- Closes the back of a dispensing machine's cabinet; one person must be able to take it off from outside for service.
- Datum: the floor under the cabinet's left side, seen from the front; x right, z up.
- Opening: x = 40 to 1,210, z = 112 to 540. The frame around it reaches x = 0 to 1,250 and z = 82 to 570.
- Frame threads: M5 at x = 85, 445, 805 and 1,165, on z = 97 and z = 555.
- A 120 mm fan sits inside at x = 230, z = 330, on a 105 mm square of M4 screws. Its air must pass, but fingers must not.
- Cable gland M16 at x = 110, z = 200; air inlet M16 at x = 870, z = 200.
- The gland takes the 220 V cord, so the panel must be earthed: an M5 stud is welded to its inner face at x = 1,110, z = 172, for a strap to the cabinet's floor.
- It may stand out by 10 mm at most, without fittings.
- Indoor workshop; 120 a year.

A flat sheet that laps over the frame is the simplest cover to remove: eight M5 screws from outside, and no flange to thread into the opening. It is 1,210 × 480 mm in 1.5 mm DC01. That laps the opening by 20 mm at the sides and 26 mm above and below, and weighs about 6.8 kg, which one person can lift.

With no bends, one laser program cuts the outline and every opening. The earth stud, a bought part that this program leaves out, is welded on afterwards, and masked when the panel is painted. The usual 5.5 mm fixing hole would leave an M5 screw only 0.25 mm each way, or 0.5 mm between the frame's two rows of threads. That is too little: welding can put these rows, 458 mm apart, 2 mm out. So the eight holes are 8 mm, with 15 mm washers under the heads; that gives 1.5 mm each way, or 3 mm between the rows.

The fan blows through nine slots of 90 × 6 mm at a pitch of 11 mm. They open about 48 cm², and a 6 mm slot keeps a 12 mm test finger out. The 5 mm bars between them belong to the sheet, so no separate grille is needed. Four 4.5 mm holes hold the fan, and two of 16.4 mm take the M16 fittings. The corners have a 5 mm radius for the hands that lift it.

The part in build123d (millimetres):

```python
"""Rear panel. Its origin is the middle of its outer face, at x = 625, z = 326 in the brief; x runs as there, y is up and z points into the cabinet."""

import math
from build123d import *

def both(offset, middle=0):
    return (middle - offset, middle + offset)


def grid(first, second):
    return [(a, b) for a in first for b in second]


def square(side):
    return grid(both(side / 2), both(side / 2))


def shifted(points, by):
    return [(a + by[0], b + by[1]) for a, b in points]


def row(count, pitch, middle=0):
    return [middle + (k - (count - 1) / 2) * pitch for k in range(count)]


G18, G14, G12, G34 = 9.73, 13.16, 20.96, 26.44  # ISO 228 pipe threads G1/8, G1/4, G1/2 and G3/4
PITCH = {3: 0.5, 4: 0.7, 5: 0.8, 6: 1, 8: 1.25, 10: 1.5, 16: 2, G18: 0.907, G14: 1.337, G12: 1.814, G34: 1.814}
CLEAR = {3: 3.4, 4: 4.5, 5: 5.5, 6: 6.6, 8: 8.5}
LEAD_IN = 0.4
WIDTH = 1250
POST = 40
RAIL_H = 30
FRAME_Z, FRAME_TOP = 82, 570
SILL, LINTEL = FRAME_Z + RAIL_H, FRAME_TOP - RAIL_H
OPEN_W = WIDTH - 2 * POST
OPEN_H = LINTEL - SILL
REAR_T, REAR_HOLES = 1.5, row(4, 360)
FAN_AT, FAN_HOLES = (230, 330), square(105)  # 120 mm fan; x and z from the brief's datum, as for the two fittings
MAINS_AT, AIR_AT = (110, 200), (870, 200)
WAYS = {"+x": (1, 0, 0), "-x": (-1, 0, 0), "+y": (0, 1, 0), "-y": (0, -1, 0), "+z": (0, 0, 1), "-z": (0, 0, -1)}
CUT = Mode.SUBTRACT


def frame(origin, x="+x", z="+z"):
    return Location(Plane(origin, x_dir=WAYS[x], z_dir=WAYS[z]))


def spots(face, at, points):
    """Places on the face that looks that way, z outward; points give the other two coordinates in x, y, z order."""
    k = "xyz".index(face[1])
    return [frame((*p[:k], at, *p[k:]), "+y" if k == 0 else "+x", face) for p in points]


def block(xs, ys, zs, mode=Mode.ADD, r=0, on=Plane.XY):
    """A rectangle with corner radius r, extruded between two heights."""
    width, height = abs(xs[1] - xs[0]), abs(ys[1] - ys[0])
    with BuildSketch(on.offset(zs[0])) as outline:
        with Locations((sum(xs) / 2, sum(ys) / 2)):
            RectangleRounded(width, height, r) if r else Rectangle(width, height)
    extrude(outline.sketch, amount=zs[1] - zs[0], dir=on.z_dir, mode=mode)


def pad(size, zs, at=(0, 0), mode=Mode.ADD, r=0, on=Plane.XY):
    block(both(size[0] / 2, at[0]), both(size[1] / 2, at[1]), zs, mode, r, on)


def revolved(points, mode=Mode.ADD):
    """A half section of (radius, z), revolved about z."""
    points = [p for p, before in zip(points, [points[-1], *points]) if math.dist(p, before) > 1e-6]
    with BuildSketch(Plane.XZ) as half:
        Polygon(*points, align=None)
    return revolve(half.sketch, Axis.Z, mode=mode)


def hole(face, at, points, d, depth, kind="drill", pitch=None):
    """Holes into a face: drill, tap (with its deeper core hole), seat (H7, with a lead-in), bore (H7, led in by a drill's cone), recess (flat floor) or sink (90 degrees)."""
    r = d / 2
    if kind == "tap":
        pitch = pitch or PITCH[d]
        wall = [(r, 0), (r, -depth), (r - pitch / 2, -depth), (r - pitch / 2, -depth - 2 * pitch)]
    elif kind == "seat":
        wall = [(r + LEAD_IN, 0), (r, -LEAD_IN), (r, -depth)]
    elif kind == "bore":
        wall = [(r + 0.5, 0), (r, -0.2), (r, -depth)]
    elif kind == "sink":
        wall = [(r, 0), (r - depth, -depth)]
    else:
        wall = [(r, 0), (r, -depth)]
    cutter = revolved([(0, 0), *wall, (0, wall[-1][1])], Mode.PRIVATE)
    with Locations(*spots(face, at, points)):
        add(cutter, mode=CUT)


def on_rear_panel(at):
    return (at[0] - WIDTH / 2, at[1] - SILL - OPEN_H / 2)


with BuildPart() as p:
    pad((OPEN_W + POST, OPEN_H + 2 * RAIL_H - 8), (0, REAR_T), r=5)
    hole("-z", 0, grid(REAR_HOLES, both((OPEN_H + RAIL_H) / 2)), 8, REAR_T)  # wide, for the welded frame's errors; 15 mm washers cover them
    for at in shifted(grid([0], row(9, 11)), on_rear_panel(FAN_AT)):
        pad((90, 6), (0, REAR_T), at, CUT, 2)
    hole("-z", 0, shifted(FAN_HOLES, on_rear_panel(FAN_AT)), CLEAR[4], REAR_T)
    hole("-z", 0, [on_rear_panel(MAINS_AT), on_rear_panel(AIR_AT)], 16.4, REAR_T)

result = p.part
```
